- Carries a robot's driven axle in its side plate, and slides lengthwise to tension the track.
- Datum: axle axis and the plate's inner face; z outward, x to the rear, y up on the left side. On the right side the same piece is turned over.
- Plate: 8 mm thick, with a slot 72.4 mm high. M6 clamp screws pass it at (−24, −42), (−16, 46), (24, −42) and (2, 46).
- Gearhead: face at z = −12, spigot 42 mm across and 3 long, M6 screws at (±33, ±33).
- Two 6004 bearings (42 mm outside) and their spacer fill z = −4 to 32. A 25 × 35 × 7 seal ends at z = 40. The wheel hub turns from z = 41.
- M6 draw screw: along x, 8 mm above the axle, at z = −6. Its tip ends 36 mm behind the axle's normal position. Travel is 10 forward and 5 back.
- Load: 900 N at z = 43.5; 60 N m from the brake.
- 50 a year.

The bearings set the main demand: their seat, the seal's bore and the gearhead's centring must share one axis. I turn the piece from 6061 and cut both bores in one chucking. The 42 mm bore runs out to the inner face, so it also centres the gearhead's spigot.

A shoulder and a circlip hold the bearings, with 0.2 mm of play at each end. The outer bearing takes 900 × 41.5 / 24 = 1,560 N.

The 72 mm nose guides the slide in the 72.4 mm slot. The flange is 12 mm thick and 112 mm across, which leaves 4 mm of metal outside the furthest clamp thread.

Two M6 threads enter the flange's edge, 8 mm either side of the axis. When the piece is turned over, one of them still meets the draw screw. They are 26 mm deep, because the screw reaches 25 mm in at the rear end of the travel.

CAD program (CadQuery, mm):

```python
"""Rear housing. Its origin is on the axle's axis at the gearhead's face, so z here is the brief's z plus 12."""

import cadquery as cq

AXLE_Z = 104
LEFT, RIGHT = SIDES = (-1, 1)
COARSE = {6: 1}
CORE = {6: 5}
BEARING_D, BEARING_WIDE = 42, 12  # 6004
CLIP_GROOVE, CLIP_SLOT = 44.5, 1.85  # DIN 472 in bores
FLOAT = 0.2  # end play on each side of a bearing's outer ring
EDGE = 0.5  # lead-in on turned edges
HULL_IN = 164
HOUSING_D, HOUSING_L, HOUSING_FLANGE_D, HOUSING_FLANGE = 72, 52, 112, 12
HOUSING_Y = HULL_IN - HOUSING_FLANGE
CLAMP_AT = [(-24, -42), (-16, 46), (24, -42), (2, 46)]  # a straight key reaches all four at once through the wheel's windows, at every fifth of a turn
BEARING_Y, AXLE_SPACER = 160, 12  # inboard face of the innermost bearing on either axle
COLLAR_Y = BEARING_Y + 2 * BEARING_WIDE + AXLE_SPACER
AXLE_SEAL_D = 35
GEARHEAD_BOLT = 33
BLOCK_Z = 112
TENSION_THREAD = 26

GEARHEAD_BOLTS = [(x, y) for x in (-GEARHEAD_BOLT, GEARHEAD_BOLT) for y in (-GEARHEAD_BOLT, GEARHEAD_BOLT)]

flange_r, body_r = HOUSING_FLANGE_D / 2, HOUSING_D / 2
seat_r, groove_r, seal_r = BEARING_D / 2, CLIP_GROOVE / 2, AXLE_SEAL_D / 2
groove_end = BEARING_Y - HOUSING_Y - FLOAT
groove_start = groove_end - CLIP_SLOT
seat_end = COLLAR_Y - HOUSING_Y + FLOAT

# (radius, z) up the outside, then back down the bore
REAR_HOUSING = [
    (flange_r - EDGE, 0),
    (flange_r, EDGE),
    (flange_r, HOUSING_FLANGE - EDGE),
    (flange_r - EDGE, HOUSING_FLANGE),
    (body_r, HOUSING_FLANGE),
    (body_r, HOUSING_L - EDGE),
    (body_r - EDGE, HOUSING_L),
    (seal_r + EDGE, HOUSING_L),
    (seal_r, HOUSING_L - EDGE),
    (seal_r, seat_end + EDGE),
    (seal_r + EDGE, seat_end),
    (seat_r, seat_end),
    (seat_r, groove_end),
    (groove_r, groove_end),
    (groove_r, groove_start),
    (seat_r, groove_start),
    (seat_r, EDGE),
    (seat_r + EDGE, 0),
]

housing = cq.Workplane("XZ").polyline(REAR_HOUSING).close().revolve(360, (0, 0), (0, 1))

housing = (
    housing.copyWorkplane(cq.Workplane("XY", origin=(0, 0, HOUSING_FLANGE)))
    .pushPoints(CLAMP_AT + GEARHEAD_BOLTS)
    .hole(6, HOUSING_FLANGE)
)

# blind threads, with the drilled run-out under them
tension_at = [(e * (BLOCK_Z - AXLE_Z), 0) for e in SIDES]  # one housing serves both sides
housing = (
    housing.copyWorkplane(cq.Workplane("YZ", origin=(HOUSING_FLANGE_D / 2, 0, HOUSING_FLANGE / 2)))
    .pushPoints(tension_at)
    .hole(6, TENSION_THREAD)
    .pushPoints(tension_at)
    .hole(CORE[6], TENSION_THREAD + 2 * COARSE[6])
)

result = housing
```
